This foot holds a coolant rail to a steel panel. It crosses under a 304 stainless tube, 38.1 mm square with 2 mm corners, and takes two M6 screws with 12 mm washers: one 14 mm outside the tube's near side, the other 12 mm outside its far side, both on its centreline.

At a rail's end, the tube stops 10 mm from that centreline and a cap 3 mm thick is welded on. Keep at least 5 mm from that seam under the tube, and don't stand out beyond the cap. The next rail has the same foot, turned end for end: its far screw lies 24 mm along the rail from ours and 11.9 mm farther out. The two must not touch.

A hose pull can tip the rail with 31.9 N·m, either way; one foot must take it all without yielding. The rail grows 0.4 mm when warm. 3,600 a year.

The tipping load sets the thickness. The tube rocks about its flat's far edge. Between the near washer and the tube flat 10 mm of sheet is free, held flat at both ends, so it pulls on the tube as if from the middle of that span, 39.1 mm from the far edge, with 816 N. The bending is half of 816 N × 10 mm. In 3 mm sheet with a 16 mm waist that gives 170 MPa; 304 yields at 205. 2 mm sheet would reach about 380.

The waist comes from the seam. The tab is 24 mm wide, so at a rail's end it reaches 2 mm past the tube, within the cap. A relief 8 mm deep, under the tube only, brings it back to 6 mm from the seam.

The far end is a half circle round its screw hole, which leaves 2.8 mm to the neighbour's. Holes of 7 mm take the growth and some welding error.

The flat shape is laser cut and tumbled, with no tooling, and welded to the tube's underside away from the screws.

The part in OpenSCAD (millimetres):

```openscad
// Tab.

$fn = 96;

SIDE = 38.1;
SHEET = 3;
TAB_W = 24;
TAB_OUT = 24;
TAB_R = 5;
TAB_HOLE = 7;  // M6, ISO 273 coarse: room for the weld jig's error and the rail's growth when warm
TAB_HOLE_OUT = 14;
HEEL_HOLE_OUT = 12;  // a second screw in a round heel beyond the tube, so that a pull on a hose can't fold the tab
RELIEF = 8;  // cut from one edge under the tube, which leaves the cap's seam open all round
RELIEF_R = 2;

heel = SIDE + HEEL_HOLE_OUT;

module relief() {
    translate([-TAB_W / 2, SIDE / 2])
        offset(r = RELIEF_R)
            offset(delta = -RELIEF_R)
                square([2 * RELIEF, SIDE], center = true);
}

module outline() {
    hull() {
        for (x = [-1, 1])
            translate([x * (TAB_W / 2 - TAB_R), -TAB_OUT + TAB_R])
                circle(r = TAB_R);
        translate([0, heel])
            circle(d = TAB_W);
    }
}

linear_extrude(height = SHEET)
    difference() {
        outline();
        relief();
        for (y = [-TAB_HOLE_OUT, heel])
            translate([0, y])
                circle(d = TAB_HOLE);
    }
```
